A pool robot's hull floods in use and must empty when the robot is lifted out. This part lets water out through four ports in an upright wall and otherwise covers them against grit and leaves.

- Datum: the line through two M4 bolts, 38 mm apart, centred on the ports.
- Ports: each 28 wide and 17 high, centred 17 and 51 mm to either side, from 13 to 30 mm below the datum.
- A cover outside clamps along the datum. Round each bolt it has a 7.2 mm spacer, 0.85 mm high, that bears on the wall.
- Room under the cover: 79 mm to either side, 37 below and 59 above the datum, 4.8 mm deep.
- It must open at a 10 mm head of water.
- Chlorinated or salted water, sun when parked.
- 5,000 a year.

A flat sheet that is its own hinge needs no pin to clog. EPDM stands chlorine and sun, and a steel-rule die cuts the whole shape at one stroke.

The sheet is 144 × 44 mm. It overlaps the ports by 7 mm at the sides and 5 mm below, and runs 9 mm above the bolts so that the clamp holds it on both sides.

Thickness is 1 mm. A 10 mm head puts 100 Pa on 1,900 mm² of port, or 0.19 N. The cover stops the sheet's lower edge after 3.8 mm, which is about 1.9 mm at the middle of the ports. Bending the strip that far takes about 0.04 N with rubber of 5 MPa, so it opens. The 0.85 mm spacers then nip the rubber by 0.15 mm, and the bolts tighten on the spacers without crushing it. The two holes are 7.4 mm, which clears the spacers by 0.1 mm all round.

CAD program (build123d, mm):

```python
"""Drain flap."""

import math
from build123d import *

DRAIN_BOLT_X = 19
CUT = Mode.SUBTRACT


def tan(degrees):
    return math.tan(math.radians(degrees))


def outline(corners, inset=0):
    """A closed wire through corners (x, y, radius), moved inward by inset."""
    spots = [Vector(c[0], c[1]) for c in corners]
    hand = math.copysign(1, sum(a.cross(b).Z for a, b in zip(spots, spots[1:] + spots[:1])))
    ends = []
    for k, (spot, corner) in enumerate(zip(spots, corners)):
        a, b = (spot - spots[k - 1]).normalized(), (spots[(k + 1) % len(spots)] - spot).normalized()
        turn = math.atan2(a.cross(b).Z, a.dot(b))
        spot += Vector(-a.Y - b.Y, a.X + b.X) * (hand * inset / (1 + a.dot(b)))
        radius = max(corner[2] - inset * hand * math.copysign(1, turn), 0.4) if len(corner) > 2 and corner[2] else 0
        reach = radius * math.tan(abs(turn) / 2)
        ends.append((spot - a * reach, a, spot + b * reach, radius))
    edges = []
    for k, (start, way, end, radius) in enumerate(ends):
        edges.append(Edge.make_line(ends[k - 1][2], start))
        if radius:
            edges.append(Edge.make_tangent_arc(start, way, end))
    return Wire(edges)


def rect(x0, x1, y0, y1, radius=0):
    return [(x0, y0, radius), (x1, y0, radius), (x1, y1, radius), (x0, y1, radius)]


def peg(d, z0, z1, draft=0, at=(0, 0), on=Plane.XY):
    """A round boss or hole of diameter d at z0 that narrows by draft toward z1."""
    foot, high = Plane(on.from_local_coords((*at, z0)), on.x_dir, on.z_dir * math.copysign(1, z1 - z0)), abs(z1 - z0)
    return Solid.make_cone(d / 2, d / 2 - tan(draft) * high, high, foot) if draft else Solid.make_cylinder(d / 2, high, foot)


def pegs(places, d, z0, z1, draft=0, on=Plane.XY):
    return [peg(d, z0, z1, draft, at, on) for at in places]


DRAIN_FLAP, DRAIN_FLAP_T, DRAIN_FLAP_HOLE = rect(-72, 72, -35, 9, 4), 1, 7.4
DRAIN_BOLTS = [(x, 0) for x in (-DRAIN_BOLT_X, DRAIN_BOLT_X)]

with BuildPart() as flap:
    extrude(Face(outline(DRAIN_FLAP)), DRAIN_FLAP_T)
    add(pegs(DRAIN_BOLTS, DRAIN_FLAP_HOLE, 0, DRAIN_FLAP_T), mode=CUT)

result = flap.part
```
